The rising half of a pallet truck needs a front wall and two side walls round its battery. 200 a year; pallets bump the front.

Datum: front face x = 0, centre line y = 0, floor z = 0. x runs to the rear; left is +y, as seen from the front.
- Outside width 730. The other half's walls start at x = 287 and need a 25 mm finger gap.
- Forks: 180 wide, centred at y = ±252.5, tops at z = 85. A 12.7 mm cable tube runs along each one's inner side.
- Battery: 120 x 444 x 394 mm, and it needs air.
- Front panel: eight M5 screws at y = ±117, z = 132, 332, 532 and 732.
- Flap spring: an M4 screw at y = 0, z = 197. Its switch lead passes at y = -106, z = 96, in a 12 mm grommet hole.
- Charging socket, M42: right side, x = 144, z = 432. Isolator, M42: left side, x = 144, z = 475.

Front and sides are one blank of 4.76 mm S235, bent twice with a 6 mm inside radius. The bumped front then has no welded corner, and every opening is placed by one laser program and one drilling jig.

The sides end at x = 262, which is the other half's 287 less the finger gap.

The front wall stops at z = 85 over the forks, where it can be welded to their tops. Between them it comes down to z = 30, but only to 143 mm from the centre line, so it clears the cable tubes by 6 mm. The side walls go lower, to 22, and rise to 44 toward the rear.

Three sloping slots, 9 mm wide, are cut high in each side and let the battery's warm air out. The socket and isolator have 42.5 mm holes. The top edge climbs from 780 at the front to 812 in a long curve.

CAD program (build123d, mm):

```python
"""Load shell."""

from functools import cache
from build123d import *

THIN = 1.9
SHEET = 3.04
PLATE = 4.76
MID = 7.94
BEND = {THIN: 2, SHEET: 3.5, PLATE: 6, MID: 10}
CLEAR = {3: 3.4, 4: 4.5, 5: 5.5, 6: 6.6, 8: 9, 10: 11, 12: 13.5}  # clearance holes
FORK_TOP = 85
FORK_BOTTOM = 30
OVER_FORKS, FORK_W = 685, 180
FORK_Y = (OVER_FORKS - FORK_W) / 2
DUCT = 12.7
DUCT_Y = FORK_Y - FORK_W / 2 - DUCT / 2
BODY_W, BODY_BOTTOM, FRONT_TOP, SIDE_TOP = 730, 22, 780, 812
BODY_Y = BODY_W / 2
FINGER_ROOM, DRIVE_START = 25, 287  # ISO 13854
LOAD_END = DRIVE_START - FINGER_ROOM  # the side walls swing 15 apart as the forks rise, and never come nearer than this
VENTS = (((72, 745), (169, 759)), ((67, 717), (152, 728)), ((62, 692), (139, 702)))
RELIEF_Z = 44
RELIEF_FROM = 185
RELIEF_RUN = 40
CHARGE_SOCKET = (144, 432)
ISOLATOR = (144, 475)  # in the left wall
PANEL_SCREWS = [(y, 132 + 200 * k) for y in (-117, 117) for k in range(4)]
FLAP_SPRING_Z = 197
FLAP_PORT = (-106, 96)
X, Y, Z = Vector(1, 0, 0), Vector(0, 1, 0), Vector(0, 0, 1)
DOWN = (Align.CENTER, Align.CENTER, Align.MAX)


def facing(point, way):
    """A place whose z points along way; its x is the truck's x, or y on a wall that looks along x."""
    way = Vector(way).normalized()
    across = Y if abs(way.X) > 0.7 else X
    return Location(Plane(origin=point, x_dir=across - way * across.dot(way), z_dir=way))


def at_y(xz, y=0):
    return Vector(xz[0], y, xz[1])


def contour(*corners, mode=Mode.ADD):
    """A polygon in the open sketch; a third number rounds that corner."""
    with BuildSketch() as shape:
        Polygon(*[c[:2] for c in corners], align=None)
        for c in corners:
            if len(c) > 2:
                fillet(shape.vertices().sort_by_distance((c[0], c[1], 0))[0], c[2])
    add(shape.sketch, mode=mode)


def folded(points, t, radius=None):
    """The section of a bent strip in the open sketch: one face follows the points, the metal lies to their left."""
    radius = radius or BEND[t]
    path = [Vector(p) for p in points]
    lefts = [Z.cross((b - a).normalized()) for a, b in zip(path, path[1:])]
    near, far = [points[0]], [tuple(path[0] + lefts[0] * t)[:2]]
    for p, a, b in zip(path[1:], lefts, lefts[1:]):
        turns_left = a.cross(b).Z > 0
        q = p + (a + b) * (t / (1 + a.dot(b)))
        near.append((p.X, p.Y, radius + t * turns_left))
        far.append((q.X, q.Y, radius + t * (not turns_left)))
    contour(*near, points[-1], tuple(path[-1] + lefts[-1] * t)[:2], *far[::-1])


def drill(d, depth, places, sink=0, point=False):
    """Holes down from each place, with a 90 degree countersink of that diameter, and the drill's point if blind."""
    with Locations(*places):
        Cylinder(d / 2, depth, align=DOWN, mode=Mode.SUBTRACT)
        if sink:
            Cone(d / 2, sink / 2, (sink - d) / 2, align=DOWN, mode=Mode.SUBTRACT)
        if point:
            with Locations((0, 0, -depth)):
                Cone(0, d / 2, 0.3 * d, align=DOWN, mode=Mode.SUBTRACT)


def block(x, y, z, mode=Mode.ADD):
    """A box between the limits x, y and z."""
    with Locations((sum(x) / 2, sum(y) / 2, sum(z) / 2)):
        Box(abs(x[1] - x[0]), abs(y[1] - y[0]), abs(z[1] - z[0]), mode=mode)


@cache
def make_load_shell():
    corner = BEND[PLATE] + PLATE + 1
    with BuildPart() as shell:
        with BuildSketch():
            folded([(LOAD_END, BODY_Y), (0, BODY_Y), (0, -BODY_Y), (LOAD_END, -BODY_Y)], PLATE)
        extrude(amount=SIDE_TOP)
        with BuildSketch(Plane.XZ):
            contour((0, FORK_TOP), (corner, FORK_TOP), (corner, BODY_BOTTOM, 5), (RELIEF_FROM, BODY_BOTTOM, 20), (RELIEF_FROM + RELIEF_RUN, RELIEF_Z, 20),
                    (LOAD_END, RELIEF_Z, 5), (LOAD_END, 778, 10), (219, SIDE_TOP, 10), (135, SIDE_TOP, 400), (corner, FRONT_TOP), (0, FRONT_TOP))
            for a, b in VENTS:
                SlotCenterPoint((Vector(a) + Vector(b)) / 2, b, 9, mode=Mode.SUBTRACT)
        extrude(amount=BODY_Y, both=True, mode=Mode.INTERSECT)
        block((0, PLATE), (DUCT - DUCT_Y, DUCT_Y - DUCT), (FORK_BOTTOM, FORK_TOP))  # the wall comes down between the forks
        drill(42.5, PLATE, [facing(at_y(CHARGE_SOCKET, -BODY_Y), -Y)])
        drill(42.5, PLATE, [facing(at_y(ISOLATOR, BODY_Y), Y)])
        drill(CLEAR[5], PLATE, [facing((0, y, z), -X) for y, z in PANEL_SCREWS])
        drill(4, PLATE, [facing((0, 0, FLAP_SPRING_Z), -X)])
        drill(12, PLATE, [facing((0, *FLAP_PORT), -X)])  # the flap switch's lead
    return shell.part


result = make_load_shell()
```
